- The patient stands on this plate in the left foot of a walking exoskeleton. It must be stiff yet thin toward the toe.
- Datum: below the ankle, on the machine's middle plane; x outward, y to the rear.
- Worst load: 1,262 N, the patient and machine together, centred on a toe sensor at (72, −145).
- An ankle bracket lies on top from y −42 to 42 and x 22 to 122. Its four M5 screws come from above at x 45 and 99, y ±11.
- Also on top: a heel stop with M4 screws at (68, 52) and (68, 64), and an electronics box, 30 × 88 mm, centred at (144, 0). Box and board take M3 screws at (144, −49), (156, 49), (144, −4) and (144, 8). A 9 mm cable bush passes at (144, −33).
- A flat sensor mat and a sole are glued below.
- Shoes up to about 300 mm long; indoor floors.
- 100 a year.

The toe is a cantilever from the bracket's front edge, so I size the plate there. The moment is 1,262 N × 103 mm = 130 N m. At 8 mm thick and 104 mm wide, the section modulus is 1,109 mm³ and the stress 117 MPa. 7075-T6 leaves a wide margin for fatigue, and milled edges suit that better than laser-cut ones.

The moment falls toward the toe, so the top slopes at 1.6 degrees from y −46 and leaves about 3.2 mm at the tip. The underside stays flat for the sensor mat.

The outline is 306 mm long. It widens to x 163 beside the ankle to carry the electronics box, on a ledge milled down to 5 mm.

All screw holes are threaded through the plate. The bracket's lie 31 mm behind its front edge, away from the highest stress. The tip will bend about 4 mm at full load, an estimate to be tested.

CAD program (CadQuery, mm):

```python
"""Foot plate left."""

import math
import cadquery as cq

PLATE_T = 8
TOE_ROOT, TOE_SLOPE, LEDGE_X, LEDGE_T = -46, 1.6, 126, 5  # the plate thins toward the toe, and under the foot box
FOOT_SCREWS = [(x, y) for x in (45, 99) for y in (-11, 11)]  # well behind the bracket's edge, where the plate bends most
HEEL_X, HEEL_SCREWS = 68, (52, 64)
FOOT_BOX, FOOT_BOX_SCREWS, FOOT_BOARD_HOLES, FOOT_LEAD, FOOT_LEAD_D = (144, 0), [(0, -49), (12, 49)], [(0, -4), (0, 8)], -33, 9


def corner(before, point, after):
    """Start, middle and end of the arc that rounds a corner."""
    a, p, b = (cq.Vector(*q[:2]) for q in (before, point, after))
    r, u, v = point[2], (p - a).normalized(), (b - p).normalized()
    turn = math.atan2(u.cross(v).z, u.dot(v))
    back = r * math.tan(abs(turn) / 2)
    return p - u * back, p + (v - u).normalized() * (r / math.cos(turn / 2) - r), p + v * back


def outline(points):
    """A closed wire through corners (x, y, radius)."""
    arcs = [corner(points[k - 1], p, points[(k + 1) % len(points)]) for k, p in enumerate(points)]
    start, middle, end = arcs[0]
    wire = cq.Workplane("XY").moveTo(start.x, start.y).threePointArc(middle, end)
    for start, middle, end in arcs[1:]:
        wire = wire.lineTo(start.x, start.y).threePointArc(middle, end)
    return wire.close()


def oblong(x0, y0, x1, y1, height):
    return cq.Workplane("XY").box(x1 - x0, y1 - y0, height, centered=False).translate((x0, y0, 0))


def drilled(spots, d):
    return cq.Workplane("XY").pushPoints(spots).circle(d / 2).extrude(PLATE_T)


def sole_outline():
    return outline([(26, 88, 38), (24, -20, 200), (12, -140, 120), (36, -218, 42), (112, -218, 48), (132, -135, 120), (122, -80, 40), (163, -50, 10), (163, 56, 8), (111, 56, 4), (108, 88, 26)])


FOOT_TAPS = {5: FOOT_SCREWS, 4: [(HEEL_X, y) for y in HEEL_SCREWS], 3: [(FOOT_BOX[0] + x, FOOT_BOX[1] + y) for x, y in FOOT_BOX_SCREWS + FOOT_BOARD_HOLES]}


def make_foot_plate_left():
    toe = oblong(0, -200, 200, 10, PLATE_T).rotate((0, 0, 0), (1, 0, 0), TOE_SLOPE).translate((0, TOE_ROOT, PLATE_T))
    ledge = oblong(LEDGE_X, -92, 200, 100, PLATE_T - LEDGE_T).translate((0, 0, LEDGE_T))
    plate = sole_outline().extrude(PLATE_T).cut(toe).cut(ledge)
    plate = plate.cut(drilled([(FOOT_BOX[0], FOOT_LEAD)], FOOT_LEAD_D))
    for d, spots in FOOT_TAPS.items():
        plate = plate.cut(drilled(spots, d))
    return plate


result = make_foot_plate_left()
```
